Needed: the large wheel of a two-part gear, next to last in a model car's steering servo. It takes torque from a small pinion and passes it to a larger one on its own axis. Heights are from the shoulder it rests on.

- Driving pinion: steel, module 0.3, 12 teeth, shift +0.5, 20°, 6.5 mm away, from −0.1 to +2.4. Reduction about 2.6.
- Own pinion: steel, module 0.4, 15 teeth, shift +0.3, its teeth turned down to 6.1 mm above the shoulder. The two must turn as one, without play.
- Torque 0.41 N·m for 2 s in a stall, a quarter of that held; both directions.
- The motor's housing lies 0.15 below the shoulder plane; the next gear on the pin starts at +2.35.
- Greased. Yearly need 10,000.

At a 4.65 mm pitch radius, 0.41 N·m is 88 N on the teeth. With a 2.2 mm face, nearly all the height there is, that makes 88 / (2.2 × 0.3) = 133 MPa, or about 400 MPa with a form factor of 3. Plastic is out, so the wheel is 42CrMo4: a turned disc, broached, hobbed and hardened.

Thirty-one teeth give 2.58:1. A shift of −0.33 suits the pinion's +0.5 at the 6.5 mm centre distance.

The hole copies the pinion's own teeth, so they carry the torque and the press only has to remove play. It is 0.01 mm tight on their lands; more would only add stress under the tooth roots, where the ring is 1.1 mm thick. A 5.4 mm pilot hole clears the fillets between the pinion's teeth, and a 45° countersink on the lower face guides the wheel on.

The model, in CadQuery:

```python
"""Fourth wheel."""

import math
import cadquery as cq

SLIP = 0.05  # a side, by which the countersink's mouth is wider than the pinion's turned-down teeth


class Gear:
    def __init__(self, module, teeth, shift, face, angle=20):
        self.module, self.teeth, self.shift, self.face, self.angle = module, teeth, shift, face, angle


FOURTH_WHEEL = Gear(0.3, 31, -0.33, 2.2)
FOURTH_PINION = Gear(0.4, 15, 0.3, 5.2)
BACKLASH = 0.02  # in modules, off each tooth's thickness
METAL_PRESS = 0.01


def polar(radius, angle):
    return radius * math.cos(angle), radius * math.sin(angle)


def tip_r(gear):
    return gear.module * (gear.teeth / 2 + 1 + gear.shift)


def root_r(gear):
    return gear.module * (gear.teeth / 2 - 1.25 + gear.shift)


def stub_d(pinion):
    """A pinion's teeth are turned down to this diameter where its wheel is pressed on."""
    return round(2 * root_r(pinion) + 2.2 * pinion.module, 1)


def socket_drill(pinion):
    """The wheel's pilot hole clears the fillets between the stubs."""
    return round(2 * root_r(pinion) + 0.15, 1)


def flank(gear, top):
    """Corners of one flank from the root to the radius top, as (radius, angle from the tooth's middle); the last three lie on the involute."""
    alpha, pitch = math.radians(gear.angle), gear.module * gear.teeth / 2
    base, root = pitch * math.cos(alpha), root_r(gear)
    half = gear.module * (math.pi / 2 + 2 * gear.shift * math.tan(alpha) - BACKLASH) / (2 * pitch) + math.tan(alpha) - alpha
    low, high = (math.sqrt(max(r / base, 1) ** 2 - 1) for r in (root, top))
    involute = [(base * math.hypot(1, roll), half - roll + math.atan(roll)) for roll in (low, 0.35 * low + 0.65 * high, high)]
    return [(root, half)] * (root < base) + involute


def teeth(gear, top=None):
    """Outline of a spur gear with a tooth on +X, its teeth ending at the radius top."""
    side, step = flank(gear, top or tip_r(gear)), 2 * math.pi / gear.teeth
    outline = cq.Workplane("XY").moveTo(*polar(side[0][0], -side[0][1]))
    for k in range(gear.teeth):
        rise, fall = ([polar(r, k * step + way * a) for r, a in side] for way in (-1, 1))
        if len(side) > 3:
            outline = outline.lineTo(*rise[1])
        outline = (
            outline.threePointArc(rise[-2], rise[-1])
            .threePointArc(polar(side[-1][0], k * step), fall[-1])
            .threePointArc(fall[-2], fall[-3])
        )
        if len(side) > 3:
            outline = outline.lineTo(*fall[0])
        outline = outline.threePointArc(
            polar(root_r(gear), (k + 0.5) * step),
            polar(side[0][0], (k + 1) * step - side[0][1]),
        )
    return outline.close()


def socket(pinion, press, depth):
    """The toothed hole of a wheel: tight on the lands of its pinion's stubs."""
    drill = cq.Workplane("XY").circle(socket_drill(pinion) / 2).extrude(depth)
    return teeth(pinion, top=(stub_d(pinion) - press) / 2).extrude(depth).union(drill)


wheel = FOURTH_WHEEL
pinion = FOURTH_PINION
press = METAL_PRESS

mouth = stub_d(pinion) / 2 + SLIP
countersink = cq.Workplane(obj=cq.Solid.makeCone(mouth, mouth - wheel.face, wheel.face))

result = (
    teeth(wheel)
    .extrude(wheel.face)
    .cut(socket(pinion, press, wheel.face))
    .cut(countersink)
)
```
